We need a holder for an ankle-angle potentiometer and two BNC jacks on the outer side of a brace's foot. Two a year.

Datum: the ankle axis, x forward, z up.
- It stands on two 10 mm posts with M5 screws at x 8, z -24 and x 8, z -43.
- The potentiometer sits on the axis, its 22 mm body on the side away from the leg. Its threaded bush is 9.5 mm in diameter and 6.35 mm long, with a nut 2.4 mm thick on the leg side.
- The jacks have 9.5 mm bushes and 12.7 mm nuts, and reach 19 mm behind their panel. Their plugs are 14.4 mm in diameter, must leave straight to the rear, and are turned by hand.
- A second bracket is clamped on the same screws, on the outer face, and reaches up to z -16.
- Loads: tugs on the leads, and the shake of walking.

The potentiometer faces sideways and the plugs face the rear, so the part needs two panels at a right angle. One sheet with one bend gives both: 3 mm 5052, laser-cut, which bends without cracking at an inside radius of 3 mm. The potentiometer's 6.35 mm bush passes 3 mm of sheet and still takes its full nut.

The flange turns away from the leg, 48 mm behind the ankle axis. The jacks' solder ends then stop 29 mm behind it, which leaves 18 mm to the potentiometer's body for wires. The flange is 35 mm deep, and the jack holes sit 22 mm out from the leg-side face, where the nuts are well clear of the bend. They are 19 mm apart, so 4.6 mm remains between the plugs.

All three bush holes are 9.7 mm. The two M5 holes are 5.5 mm. The plate narrows below the jacks to a tongue for the posts, and the flange's free corners are rounded to 4 mm.

The part in OpenSCAD (millimetres):

```openscad
/*
Upper jack bracket.

Here x points forward, y up, and z away from the leg, from the plate's leg-side face. The ankle axis is at x -8, y 100.
*/

$fn = 96;

ANKLE_X = -8;
ANKLE_Z = 100;
CLEAR_5 = 5.5;
BRACKET_X = 0;
BRACKET_SCREWS = [57, 76];
BRACKET_T = 3;
// The rear end runs past the flange, whose outer face trims it.
UPPER_BRACKET = [[-66, 66], [-14, 66], [-10, 49], [9, 49], [9, 104], [-12, 118], [-66, 118]];
UPPER_JACKS = [83, 102];
UPPER_FLANGE = [-56, 66, 118];
JACK_FLANGE = 35;
JACK_OUT = 22;
BUSH_HOLE = 9.7;

PLATE_R = 3;
FLANGE_R = 4;
eps = 0.01;

rear = UPPER_FLANGE[0];
low = UPPER_FLANGE[1];
high = UPPER_FLANGE[2];

// Rectangle from the origin, with only the corner at the origin rounded.
module round_corner(size, r) {
    hull() {
        translate([r, r]) circle(r);
        translate([r, 0]) square([size[0] - r, size[1]]);
        translate([0, r]) square([size[0], size[1] - r]);
    }
}

// Section of the bent strip: flange up, plate forward.
module bend(length) {
    difference() {
        round_corner([length, JACK_FLANGE], 2 * BRACKET_T);
        translate([BRACKET_T, BRACKET_T])
            round_corner([length, JACK_FLANGE], BRACKET_T);
    }
}

// Outline of the plate, with inner and outer corners rounded.
module plate() {
    offset(r = PLATE_R) offset(r = -2 * PLATE_R) offset(delta = PLATE_R)
        polygon(UPPER_BRACKET);
}

// What a fillet removes from a top corner at the origin.
module corner_waste(r) {
    difference() {
        translate([-eps, -r]) square(r + eps);
        translate([r, -r]) circle(r);
    }
}

difference() {
    intersection() {
        translate([rear, high + 1, 0])
            rotate([90, 0, 0])
                linear_extrude(height = 80) bend(70);
        translate([0, 0, -1])
            linear_extrude(height = JACK_FLANGE + 2) plate();
    }

    // Rounded top corners of the flange
    for (side = [0, 1])
        translate([rear - 1, side == 0 ? low : high, JACK_FLANGE])
            mirror([0, side, 0])
                rotate([90, 0, 90])
                    linear_extrude(height = BRACKET_T + 2) corner_waste(FLANGE_R);

    // Jack bushes
    for (z = UPPER_JACKS)
        translate([rear - 1, z, JACK_OUT])
            rotate([0, 90, 0])
                cylinder(h = 2 * BRACKET_T + 1, d = BUSH_HOLE);

    // Bracket screws and ankle bush
    for (z = BRACKET_SCREWS)
        translate([BRACKET_X, z, -1])
            cylinder(h = BRACKET_T + 2, d = CLEAR_5);
    translate([ANKLE_X, ANKLE_Z, -1])
        cylinder(h = BRACKET_T + 2, d = BUSH_HOLE);
}
```
